- Closes the back of a drone's nose shell and keeps two lamps, a camera and a radar, 66 g together, pushed forward in it.
- Datum: nose centreline x, arm-axis height z.
- The shell's rear edge is 101 mm wide from z 6 to 45, with top corners cut 13 × 10, and 98 mm wide from z 0 down to z -28. The modules' backs lie flush with it.
- Module backs: lamps 22 mm round at (±34, 24); camera 22 square at (0, 24); radar 30 × 24 at (-22, -12).
- The body wall behind reaches from z -28 up to z 21. It has openings for leads: 76 × 8 at (0, 5), 8 × 14 at (-22, -12) and 7.5 round at (44, 12.5). Two 6 mm holes at (±17, 14) take the heads of the tapping screws.
- Two 2.9 mm tapping screws enter the shell at (±17, 14). An M3 screw passes through to the body at (0, -8).
- Outdoor use. 60 a year.

The plate only has to back four light modules and let their leads through, so a flat piece of 1.5 mm ABS is enough. It is routed from sheet, which needs no mould and makes every opening in one clamping; a 3 mm cutter passes the smallest hole and the 2 mm corners. A laser would melt the edges of ABS and give off hydrogen cyanide.

The outline follows the shell's rear edge, with 4 mm corner radii, so the plate closes the nose fully. Up to z 21 it is clamped between shell and body; above that its back is free, and it holds the 44 g of lamps and camera by its own stiffness. The long lead slot runs from z 1 to 9. That is the free strip between the radar, which ends at z 0, and the lamps and camera, which begin at z 13. Every module therefore keeps solid plate behind it, apart from the radar's own lead opening.

The three screw holes are 3.4 mm. The two tapping screws hold plate and modules in the shell, so the nose can be handled as one unit before its single M3 screw goes in. Their heads sink into the body's 6 mm holes, so the plate lies flat and the nose cannot turn on that screw.

CAD program (build123d, mm):

```python
"""Nose plate, drawn flat: y here is the height z of the brief, and z runs forward from the face that lies on the body."""

from build123d import *

CLEAR = {3: 3.4, 4: 4.5}
PLUG_SLOT = (8, 14)
LEAD_HOLE = 7.5
NOSE_W = 101
NOSE_TOP = 45
NOSE_STEP = 6
NOSE_CORNER = (13, 10)
CHIN_W = 98
CHIN_BOTTOM = -28
NOSE_PLATE_T = 1.5
NOSE_SCREW_Z = -8
NOSE_PLATE_SCREWS = ((-17, 14), (17, 14))
RADAR_AT = (-22, -12)
NOSE_SLOT_Z, NOSE_SLOT = 5, (76, 8)
NOSE_LEAD_AT = (44, 12.5)


def across(y):
    """The x-z plane at y; it extrudes toward -y."""
    return Plane.XZ.offset(-y)


def outline(plane, points, radius=0):
    with BuildSketch(plane) as sketch:
        Polygon(*points, align=None)
        if radius:
            fillet(sketch.vertices(), radius)
    return sketch.sketch


def nose_face(y, inset=0, chin=True):
    w, c, top = NOSE_W / 2 - inset, CHIN_W / 2 - inset, NOSE_TOP - inset
    dx, dz = NOSE_CORNER[0] - inset / 2, NOSE_CORNER[1] - inset / 2
    half = [(w - dx, top), (w, top - dz), (w, NOSE_STEP + inset)]
    if chin:
        half += [(c, NOSE_STEP + inset - 6), (c, CHIN_BOTTOM + inset)]
    return outline(across(y), half + [(-x, z) for x, z in reversed(half)], 4 - inset)


with BuildPart() as part:
    with BuildSketch():
        add(Plane.XZ.to_local_coords(nose_face(0)))
        with Locations(*NOSE_PLATE_SCREWS, (0, NOSE_SCREW_Z)):
            Circle(CLEAR[3] / 2, mode=Mode.SUBTRACT)
        with Locations(RADAR_AT):
            RectangleRounded(*PLUG_SLOT, 2, mode=Mode.SUBTRACT)
        with Locations(NOSE_LEAD_AT):
            Circle(LEAD_HOLE / 2, mode=Mode.SUBTRACT)
        with Locations((0, NOSE_SLOT_Z)):
            SlotOverall(*NOSE_SLOT, mode=Mode.SUBTRACT)
    extrude(amount=NOSE_PLATE_T)

result = part.part
```
